The head unit of a traction chair tips sideways on a fore-and-aft shaft, and this part holds the shaft's rear end. The shaft is 20 mm in diameter, lies 43 mm above the top of an 80 × 80 × 4 mm welded steel tube, and is locked by an M6 × 35 cross screw from the near side. The head unit's rear face is 1.5 mm ahead. From it a 10 mm hardened pin stands out 8 mm, 21 mm above the shaft; the part must stop that pin 30° to either side. Traction lifts the shaft here with about 1 kN. If let go upright, the 26 kg unit, centred 0.3 m above the shaft, falls against the stop. Sixty a year.

The part combines a bearing seat with an end stop, and it must be welded to the tube. I mill it from S235, 25 mm thick, and ream its bore after welding, in line with the post at the shaft's other end.

It is 60 mm wide, which keeps it on the flat top of the tube inside the rounded corners. The top is 30 mm above the shaft, with 22 mm corner radii. A 6.6 mm hole from the side reaches the bore for the cross screw.

The stop is a curved slot in the front face, 10.5 mm wide on a 21 mm radius. The pin enters by 6.5 mm, and the 8 mm depth keeps it off the bottom. About 5.7 mm of metal remains toward the bore and 3.7 mm above.

At 30° the unit rests on the pin with 26 × 9.81 × 0.3 × sin 30° / 0.021 = 1.8 kN. A drop gives more, and needs a test.

CAD program (build123d, mm):

```python
"""Rear bend post. The origin is on the shaft's axis, in the rear face; x points to the near side, y up and z forward."""

import math
from build123d import *

X, Y, Z = Vector(1, 0, 0), Vector(0, 1, 0), Vector(0, 0, 1)
CLEAR = {3: 3.4, 4: 4.5, 5: 5.5, 6: 6.6, 8: 9, 10: 11, 12: 13.5}
LEAD_IN = 0.5
WALL_T = 25
STOP_PIN = 10
STOP_DEPTH = 8
CROSSHEAD = 60
CROSSHEAD_V = 545
CANTILEVER_TOP = CROSSHEAD_V + CROSSHEAD
BEND_V = 648
BEND_RANGE = (-30, 30)
BEND_POST_W = 60
BEND_TOPS = (48, 30)
PIN_JOURNAL = 20
SMALL_STOP_R = 21


def at(x, y, z, up=Z, along=None):
    """A place whose z axis points along up and whose x axis points along along."""
    if along is None:
        along = Y * up.X if abs(up.X) > 0.9 else X
    return Plane((x, y, z), along, up).location


def outline(points, radius=0, plane=Plane.XY):
    """A polygon; a third number at a corner is its own radius."""
    face = Face(Wire.make_polygon([p[:2] for p in points]))
    for point in points:
        if r := point[2] if len(point) > 2 else radius:
            face = face.fillet_2d(r, [face.vertices().sort_by_distance(point[:2])[0]])
    return plane * (face if face.normal_at().Z > 0 else -face)


def half_section(points):
    return outline(points, plane=Plane.XZ)


def pierce(places, profile):
    """Cuts a round hole of that half section at each place, into the face whose normal is the place's z."""
    tool = Solid.revolve(half_section(profile), 360, Axis.Z)
    with Locations(*places):
        add(tool, mode=Mode.SUBTRACT)


def drilled(places, d, depth, blind=False):
    pierce(places, [(0, 0), (d / 2, 0), (d / 2, -depth), (0, -depth - 0.3 * d * blind)])


def bored(places, d, depth, through=True):
    r = d / 2
    far = [(r, LEAD_IN - depth), (r + LEAD_IN, -depth)] if through else [(r, -depth)]
    pierce(places, [(0, 0), (r + LEAD_IN, 0), (r, -LEAD_IN), *far, (0, -depth)])


def stop_slot(z, radius, middle, span, pin):
    """The curved slot, about the direction middle, whose ends a pin meets at the ends of span."""
    slack = math.degrees(0.25 / radius)
    with BuildSketch(Plane.XY.offset(z)) as slot:
        with BuildLine(mode=Mode.PRIVATE) as path:
            CenterArc((0, 0), radius, middle + span[0] + slack, span[1] - span[0] - 2 * slack)
        SlotArc(path.edge(), pin + 0.5)
    return slot.sketch


def bend_post(bore, top):
    r, foot = BEND_POST_W / 2, CANTILEVER_TOP - BEND_V
    with BuildPart() as post:
        extrude(outline([(-r, foot), (r, foot), (r, top, 22), (-r, top, 22)]), WALL_T)
        bored([at(0, 0, WALL_T)], bore, WALL_T)
        drilled([at(r, 0, WALL_T / 2, X)], CLEAR[6], r)
    return post.part


with BuildPart() as post:
    add(bend_post(PIN_JOURNAL, BEND_TOPS[1]))
    extrude(stop_slot(WALL_T, SMALL_STOP_R, 90, BEND_RANGE, STOP_PIN), -STOP_DEPTH, dir=Z, mode=Mode.SUBTRACT)

result = post.part
```
